Background: a spray nozzle hangs below each motor of a crop-spraying drone, and this part holds it at the right height and angle. Heights are from the underside of the cover plate that it hangs from.

Requirements:
- The cover is 2.28 mm thick. One M5 x 12 screw comes down through it on the stem's axis. A 3 x 6 mm dowel, 9 mm off the axis, fits a 3.1 mm hole in the cover. The cover has two such holes, 90° apart about the axis, so that it suits all four arms; the dowel belongs in the one that lies along the line of flight from the axis.
- The nozzle body's top is 74 mm down. It has a 10.1 mm socket, 14 mm deep, and an M3 cross bolt 7 mm below its top.
- Seen from above, the cross bolt lies square to the line from axis to dowel, since this aims the fan.
- Crops may knock the nozzle's tip, 129 mm down, with 50 N sideways.
- Spray chemicals wet it constantly.
- Yearly need: 1,200.

A round post with one flange is a lathe job, so I turn it from 6061-T6 bar and anodise it against the spray.

The shank is 10 mm, to suit the socket, and ends 88 mm down at the socket's floor. A 50 N knock bends it most where the cone begins, 12 mm below the cover: 50 x 117 = 5.9 N m, or 64 MPa over the 92 mm3 left round the thread. The cone spreads this into a 25 mm flange, whose edge gives the single screw a 12.5 mm lever against tipping.

The M5 thread is 12 mm deep and takes the 9.7 mm of screw that passes the cover.

One screw can't hold an angle, so a dowel does. Its hole is reamed to 2.98 mm for a press fit. That hole and the 3.1 mm cross hole are drilled in the same jig, which ties the fan's direction to the dowel. Assembly can still spoil it: with the dowel in the cover's other hole, the fan lies along the line of flight instead of across it. So the fitter must check on each arm that the cross bolt lies across the line of flight.

The model, in CadQuery:

```python
"""Nozzle stem."""

import cadquery as cq

LEAD_IN = 0.5
PITCH = {3: 0.5, 4: 0.7, 5: 0.8, 6: 1.0, 8: 1.25}
KEY_HOLE = {3: 3.1, 4: 4.1}  # for a screw or dowel that clocks a piece
DOWEL_SEAT = {3: 2.98, 4: 3.98}  # reamed small, for a press fit on an ISO 2338 m6 dowel
STEM_L = 74
STEM_D = 10
STEM_FLANGE_D = 25
STEM_SOCKET = 14
STEM_THREAD = 12
STEM_PIN_R = 9


def tap(body, size, depth):
    """A blind tapped hole, drilled three pitches deeper."""
    body = body.faces(">Z").workplane(origin=(0, 0, 0)).hole(size, depth)
    return (
        body.faces(">Z")
        .workplane(origin=(0, 0, 0))
        .hole(size - PITCH[size], depth + 3 * PITCH[size])
    )


def turned(outline):
    """A piece of revolution about z from its (radius, height) outline."""
    return cq.Workplane("XZ").polyline(outline).close().revolve(360, (0, 0, 0), (0, 1, 0))


STEM_END = -STEM_L - STEM_SOCKET
NOZZLE_STEM = [
    (0, STEM_END),
    (STEM_D / 2 - LEAD_IN, STEM_END),
    (STEM_D / 2, STEM_END + LEAD_IN),
    (STEM_D / 2, -12),
    (STEM_FLANGE_D / 2, -4),
    (STEM_FLANGE_D / 2, 0),
    (0, 0),
]

stem = tap(turned(NOZZLE_STEM), 5, STEM_THREAD)
stem = (
    stem.faces(">Z")
    .workplane(origin=(0, 0, 0))
    .pushPoints([(STEM_PIN_R, 0)])
    .hole(DOWEL_SEAT[3], 12)
)
stem = stem.cut(
    cq.Workplane("XZ", origin=(0, 0, STEM_END + STEM_SOCKET / 2))
    .circle(KEY_HOLE[3] / 2)
    .extrude(STEM_D, both=True)
)

result = stem
```
